Coloured trim ring for the outside of a mower's drive wheel. It is only there for looks, but it sits in full sun and gets kicked and hosed. No fixings may show.

Depths run inward from the tyre's outer face, which it must not pass. It rests on the wheel's rim face at depth 4.5, free between 83 and 88 mm radius. The wheel's web lies at depth 15. It has three 3.3 mm through holes at 76 mm radius, at 60, 180 and 300°, and is 5.5 mm thick there.

A centre cap fits inside the ring: 67.7 mm radius, with three lobes of 73.7 mm radius, each 37.5° wide, at 0, 120 and 240°. The lobes reach down to depth 8.4. Make 40,000 a year.

Colour in full sun points to ASA, moulded in red so that scratches don't show another colour beneath.

The ring is 175 mm across and lies on the rim face. Its front is a cone that falls from depth 0.5 at the outside to 5 at 74 mm radius, so the tyre takes a kick first. Inside that, a ledge runs in to 68 mm radius, 0.3 mm clear of the cap. Three notches, 38° wide and open to 74 mm radius, take the cap's lobes.

To hide the fixings, three bosses stand on the back and reach the web at depth 15. Thread-forming 2.9 x 13 screws come from the wheel's inner side and bite 7.5 mm into them. The pilot holes end at depth 6.7, under the front skin.

The part in CadQuery (millimetres):

```python
"""Wheel ring. z runs outward from the tyre's outer face, so depths are negative."""

import math
import cadquery as cq

RING_R, RING_IN, TAB_R, LOBE_ANGLE = 87.6, 74, 68, 38
RIM_FACE = -4.5
DISH_R = 83
WEB_Z = -15
CAP_Z = -8.4
RING_SCREW_R = 76
SMALL = 2.9


def polar(r, angle):
    return r * math.cos(math.radians(angle)), r * math.sin(math.radians(angle))


def turned(corners, angle=360):
    """An outline (r, z), turned about z."""
    return cq.Workplane("XZ").polyline(corners).close().revolve(angle, (0, 0), (0, 1))


LATCH_ANGLES = (60, 180, 300)
RING_SCREWS = [polar(RING_SCREW_R, a) for a in LATCH_ANGLES]


def lobes(radius, z0, z1):
    """Three sectors that cut the ring's notches for the cap's lobes."""
    sector = turned([(50, z0), (radius, z0), (radius, z1), (50, z1)], LOBE_ANGLE)
    return [sector.rotate((0, 0, 0), (0, 0, 1), a - LOBE_ANGLE / 2) for a in (0, 120, 240)]


profile = [(RING_R - 0.1, -0.5), (RING_R - 2, -0.5), (RING_IN, -5), (TAB_R, -6), (TAB_R, CAP_Z + 0.1), (RING_IN + 3, CAP_Z + 0.1), (DISH_R - 1, RIM_FACE), (RING_R, RIM_FACE)]
ring = turned(profile)
for lobe in lobes(RING_IN, -12, 0):
    ring = ring.cut(lobe)

screws = cq.Workplane("XY", origin=(0, 0, WEB_Z)).pushPoints(RING_SCREWS)
bosses = screws.circle(2.15 * SMALL / 2).extrude(-6 - WEB_Z, taper=-0.7)
pilots = (
    cq.Workplane("XY", origin=(0, 0, WEB_Z))
    .pushPoints(RING_SCREWS)
    .circle(0.79 * SMALL / 2)
    .extrude(-6.7 - WEB_Z, taper=0.6)
)

result = ring.union(bosses).cut(pilots)
```
